The hand control of a wearable seat is built on an aluminium tube, 16 mm outside and 13 mm inside, whose sawn ends are open and sharp. Each end needs a closure that sits flush and can't work loose when the bar is knocked about. A 2.9 mm tapping screw already crosses the tube on its diameter, 5 mm from the end, through 3.2 mm holes, and clamps a housing to it. The closure carries no load of its own. Two go into each product, 200 a year.

The screw that crosses the tube can hold the plug as well, so it needs no glue, barb or press fit. That allows a plain round of 12.6 mm, which slips into the 13 mm bore even if the saw has left a slight burr.

It is 10 mm long, so the screw passes through its middle and leaves 3.3 mm of material on each side of the hole. The hole is 3.4 mm, a little wider than the tube's. The tube guides the screw, and its thread passes the plug without cutting into it.

I print it in PA12 powder, solid, with 0.3 mm chamfers that help it in. At 200 small pieces a year they fill gaps in a build, and a mould would have nothing to add.

The plug closes the bore, but it doesn't cover the tube's 1.5 mm rim, whose sawn edges stay sharp under the hand. A flange on the plug would cover the rim, but it would stand proud of the tube's end, and the closure has to sit flush. So I ask the tube's designer to have the inner and outer edges of both ends broken by 0.3 mm before the bar is assembled. That leaves 0.9 mm of the rim flat, and the plug fits as it is.

CAD program (CadQuery, mm):

```python
"""Bar plug. X runs along the tube from its middle, so the tube's end and the plug's outer face lie at X = 54."""

import cadquery as cq

LEAD = 0.3                      # lead-in of bores and shaft ends
BAR_D, BAR_WALL, BAR_L, BAR_SCREW_X = 16, 1.5, 108, 49
BAR_PLUG_L = 10


def make_bar_plug():
    plug = (
        cq.Workplane("YZ", origin=(BAR_L / 2 - BAR_PLUG_L, 0, 0))
        .circle((BAR_D - 2 * BAR_WALL - 0.4) / 2)
        .extrude(BAR_PLUG_L)
        .faces("<X or >X")
        .edges()
        .chamfer(LEAD)
    )
    screw_hole = (
        cq.Workplane("XZ", origin=(BAR_SCREW_X, 0, 0))
        .circle(3.4 / 2)
        .extrude(BAR_D, both=True)
    )
    return plug.cut(screw_hole)


result = make_bar_plug()
```
